Two identical layers, glued face to face to 6 mm, make the slim swinging leg of a toy robot; design one layer, 4,000 a year. Measure up from the ankle's axis and forward from the leg's centre line. An M3 screw joins the leg to its ankle lug 6.5 mm up and 1.5 mm forward. At the top, two 3 mm hip plates stand in the leg 5 mm deep, with their feet 66 mm up, at 3 to 6 mm and 9 to 12 mm forward. The base's top is 2 mm below the axis. The layers lie 7.3 to 13.3 mm to one side of the axis, and the leg leans to that side by 2.3° ± 1.5°. It carries at most 2.5 N.

A flat outline with notches is quickly laser-cut from 3 mm plywood, and two equal layers need only one drawing.

The layer is 24 mm wide and ends 71 mm above the ankle. Its top has two notches, each 5 mm deep. The rear one is 3.2 mm wide, for a 3 mm plate; the front one is open at the edge, so that plate lies flush with the leg. A 2.9 mm post stands between them.

The foot sets the tightest clearance. At full lean its far side drops 13.3 × sin 3.8° = 0.9 mm. The lower edge is therefore only 0.6 mm below the axis, which leaves 0.5 mm above the base.

The lug's screw passes through a 3.3 mm hole. Three of the outer corners have a 4 mm radius, and the rear edge tapers by 2 mm towards the top.

CAD program (CadQuery, mm):

```python
"""Narrow leg. One of two layers, from the ankle's axis up, with x pointing to the rear; the hip cheeks sit in its two notches."""

import cadquery as cq

PLY = 3
TAB_PLAY = 0.2  # a mortise is this much larger than its tab
M3_HOLE = 3.3
LUG_SCREW_UP = 6.5
LUG_AHEAD = 1.5
NARROW_W, NARROW_TOP, TONGUE = 24, 71, 5

half, seat = NARROW_W / 2, NARROW_TOP - TONGUE
front, rear = -half + PLY, -half + 2 * PLY - TAB_PLAY / 2

leg = (
    cq.Workplane("XY")
    .polyline([
        (-half, -0.6), (half, -0.6), (half - 2, NARROW_TOP), (rear + PLY + TAB_PLAY, NARROW_TOP), (rear + PLY + TAB_PLAY, seat),
        (rear, seat), (rear, NARROW_TOP), (front, NARROW_TOP), (front, seat), (-half, seat),
    ])
    .close()
    .extrude(PLY)
    # the two bottom corners and the top rear one
    .edges("|Z").edges("<Y or >(1,1,0)").fillet(4)
    .faces(">Z").workplane(origin=(-LUG_AHEAD, LUG_SCREW_UP, 0)).hole(M3_HOLE)
)

result = leg
```
